This part holds a frameless motor's stator, the tail bearing and a brake behind a reducer. z = 0 is the reducer's rear face, which has a 68 mm spigot 2 mm high and four M3 threads on an 82 mm circle at 45°. The stator is 68 mm across and sits at z = 13 to 23; its windings, 63.5 mm across, reach z = 27.5, and their leads must get out there. The bearing, 42 mm outside, sits at z = 29 to 36, and its outer ring must float against a spring washer 2 mm high. The brake bolts on at z = 38 with three M3 screws on a 54 mm circle, the first at 60°. Torque peaks at 2 N m. The finished drive slides in through a 90 mm bore. We need 800 a year, two per robot.

Air gap and bearing both depend on concentricity, so I want every bore on one axis. Turning does that from a sawn slug, and 6061-T6 carries the motor's heat away. One 68.05 mm bore takes the reducer's spigot and the glued stator, which stops against a shoulder at z = 23. The end wall, 9.5 mm thick, starts 1 mm behind the windings. Its 42.02 mm bore lets the bearing's outer ring slide, and its depth gives the brake's M3 threads plenty of length.

The 90 mm bore limits the flange, so it is 89 mm across and 6 mm thick. Behind it the body drops to 73 mm. That leaves 1.75 mm beside the M3 heads and a 2.5 mm wall round the stator, enough for 2 N m. A 5 mm cross hole at the windings lets the leads out.

The model, in build123d:

```python
"""Motor housing 68."""

import math
from collections import namedtuple
from build123d import *

X = Vector(1, 0, 0)
Y = Vector(0, 1, 0)
FLIP = Rot(180, 0, 0)
BOND = 0.05
LEAD_IN, EDGE = 0.5, 0.3  # chamfers of seats and of turned edges
PITCH = {2.5: 0.45, 3: 0.5, 4: 0.7, 5: 0.8, 6: 1}
CLEAR = {2.5: 2.9, 3: 3.4, 4: 4.5, 5: 5.5, 6: 6.6, 8: 9}
Holes = namedtuple("Holes", "face spots d depth kind fine", defaults=("drill", None))


def facing(origin, out, x=None):
    """A place whose z points out of a face."""
    return Plane(origin, x_dir=x or (Y if abs(Vector(out).X) > 0.9 else X), z_dir=out).location


def circle_of(pcd, count, start=0):
    return [(pcd / 2 * math.cos(a), pcd / 2 * math.sin(a)) for a in (math.radians(start + 360 * k / count) for k in range(count))]


def top(z):
    return Pos(0, 0, z)


def under(z):
    return Pos(0, 0, z) * FLIP


Motor = namedtuple("Motor", "od stack case")
MOTOR_68 = Motor(68, 10, 73)
STACK_AT, WINDING, CASE_D, CASE_FLANGE, CASE_END, CASE_SCREWS = 13, 4.5, 89, 6, 15, circle_of(82, 4, 45)
TAIL = 30
BRAKE_SCREWS = circle_of(54, 3, 60)
TAIL_BEARING = (TAIL, 42, 7)


def section(points):
    """A half section for a revolve about z, from (diameter, z) corners."""
    return Face(Wire.make_polygon([(d / 2, 0, z) for d, z in points]))


def broken(points, size=EDGE):
    """The same corners with a chamfer on each square outside one; a corner may name its own size as a third number."""
    points = [p for p, q in zip(points, points[1:] + points[:1]) if p[:2] != q[:2]]
    corners = [Vector(p[0] / 2, p[1]) for p in points]
    sense = sum(a.cross(b).Z for a, b in zip(corners, corners[1:] + corners[:1]))
    out = []
    for k, p in enumerate(corners):
        a, b, cut = corners[k - 1] - p, corners[(k + 1) % len(corners)] - p, (*points[k], size)[2]
        if cut and p.X > 0 and abs(a.dot(b)) < 1e-6 and b.cross(a).Z * sense > 0 and min(a.length, b.length) > 2.4 * cut:
            out += [(2 * q.X, q.Y) for q in (p + a.normalized() * cut, p + b.normalized() * cut)]
        else:
            out.append(points[k][:2])
    return out


def drilled(h):
    """Diameter and depth that the drill leaves."""
    if h.kind.startswith("tap"):
        pitch = h.fine or PITCH[h.d]
        return h.d - pitch, h.depth + 3.5 * pitch * (h.kind == "tap")
    return (h.d - 0.2, h.depth + 1.5) if h.kind == "ream" else (h.d, h.depth)


def holes(*sets):
    """The room that sets of holes take; threads are plain, at their major diameter."""
    cutters = []
    for h in sets:
        d, depth = drilled(h)
        foot = [(d, -h.depth), (d, -depth), (0, -depth - 0.18 * d)] if h.kind in ("tap", "ream") else [(0, -h.depth)]
        one = Solid.revolve(section([(0, 0), (h.d, 0), (h.d, -h.depth), *foot]), 360, Axis.Z)
        cutters += [h.face * Pos(x, y) * one for x, y in h.spots]
    return cutters


def seat(s):
    """The room of a stepped seat, with a lead-in at each step."""
    corners, z = [(0, 1), (s.steps[0][0] + 2 * LEAD_IN, 1)], 0
    for d, depth in s.steps:
        corners += [(d + 2 * LEAD_IN, z), (d, z - LEAD_IN), (d, -depth)]
        z = -depth
    return s.face * Solid.revolve(section(corners + [(0, z)]), 360, Axis.Z)


def machine(seats=(), sets=()):
    """Cuts seats and holes into the part that is being built."""
    for s in seats:
        add(seat(s), mode=Mode.SUBTRACT)
    for h in sets:
        add(holes(h), mode=Mode.SUBTRACT)


def turned(profile, *sets):
    with BuildPart() as piece:
        revolve(section(profile), Axis.Z)
        machine(sets=sets)
    return piece.part


def case_length(m):
    return STACK_AT + m.stack + CASE_END


def case_profile(m):
    shoulder, end, race = STACK_AT + m.stack, case_length(m), TAIL_BEARING[1] + 0.02
    return broken([(m.od + BOND, 0, LEAD_IN), (CASE_D, 0), (CASE_D, CASE_FLANGE), (m.case, CASE_FLANGE), (m.case, end), (race, end),
                   (race, shoulder + WINDING + 1), (m.od - 3, shoulder + WINDING + 1), (m.od - 3, shoulder), (m.od + BOND, shoulder)])


def case_holes(m):
    return [Holes(under(0), CASE_SCREWS, CLEAR[3], CASE_FLANGE), Holes(top(case_length(m)), BRAKE_SCREWS, 3, CASE_END - WINDING - 1, "tap through"),
            Holes(facing((m.case / 2, 0, STACK_AT + m.stack + 2.5), X), [(0, 0)], 5, 8)]  # the last one lets the motor's leads out


result = turned(case_profile(MOTOR_68), *case_holes(MOTOR_68))
```
